Beside the end sprockets of a food conveyor, two sheet cheeks close the nips. This part ties a pair of them together and sets their distance from the belt.

- The cheeks' inner faces must stand 156.6 mm either side of the centre plane, so that they clear a 304.8 mm belt by 4.2 mm.
- One M8 bolt comes through each cheek on the part's axis and reaches 16.6 mm past its inner face.
- A plastic strip runs 22 mm above the axis. At the tail, a sprocket's teeth come within 20.3 mm of the axis when the shaft is slid in to slacken the belt. Nothing else limits the part's girth.
- It carries bolt clamping and knocks, no belt load.
- It is hosed with 60 °C water and must not hold any.
- 180 are needed a year.

The length is the working size: 313.2 mm between faces puts both cheeks where the belt needs them. A solid round bar of stainless 304 sheds water on all sides, where a tube would need sealed ends.

At 20 mm diameter it leaves 6 mm of steel round an M8 thread, 12 mm of air under the strip and 10.3 mm beside the teeth. Both ends are faced on the lathe, because they square the cheeks, and are then drilled 25 mm and tapped 20 mm deep. The bolts enter 16.6 mm, so they clamp before they reach the end of the thread. A 1 mm chamfer takes the sharp rim off each end. Nothing else is machined on the bar.

The part in CadQuery (millimetres):

```python
"""Guard spacer, drawn upright: z runs along its axis, across the conveyor, and z = 0 is the centre plane."""

import cadquery as cq

HALF_W = 175  # centre line to the outer face of a side
SHEET_T = 2.7
SPACER_D, SPACER_LEN, SPACER_CHAMFER = 20, 2 * (HALF_W - SHEET_T), 1
TAP_DEPTH, TAP_DRILL_DEPTH = 20, 25
STANDOFF_LEN = 13
NIP_Y = SPACER_LEN / 2 - STANDOFF_LEN  # centre plane to the cheeks' outer faces
NIP_SPACER_LEN = 2 * (NIP_Y - SHEET_T)
HEX = {4: (7, 2.8, 3.2, 4.5, 3.3), 8: (13, 5.3, 6.8, 9, 6.8), 10: (16, 6.4, 8.4, 11, 8.5)}
M8_DRILL = HEX[8][4]
M8 = 8

diameter = SPACER_D
length = NIP_SPACER_LEN

bar = (
    cq.Workplane("XY")
    .cylinder(length, diameter / 2)
    .edges("%CIRCLE")
    .chamfer(SPACER_CHAMFER)
)
for end in (">Z", "<Z"):
    bar = bar.faces(end).workplane().cboreHole(M8_DRILL, M8, TAP_DEPTH, TAP_DRILL_DEPTH)

result = bar
```
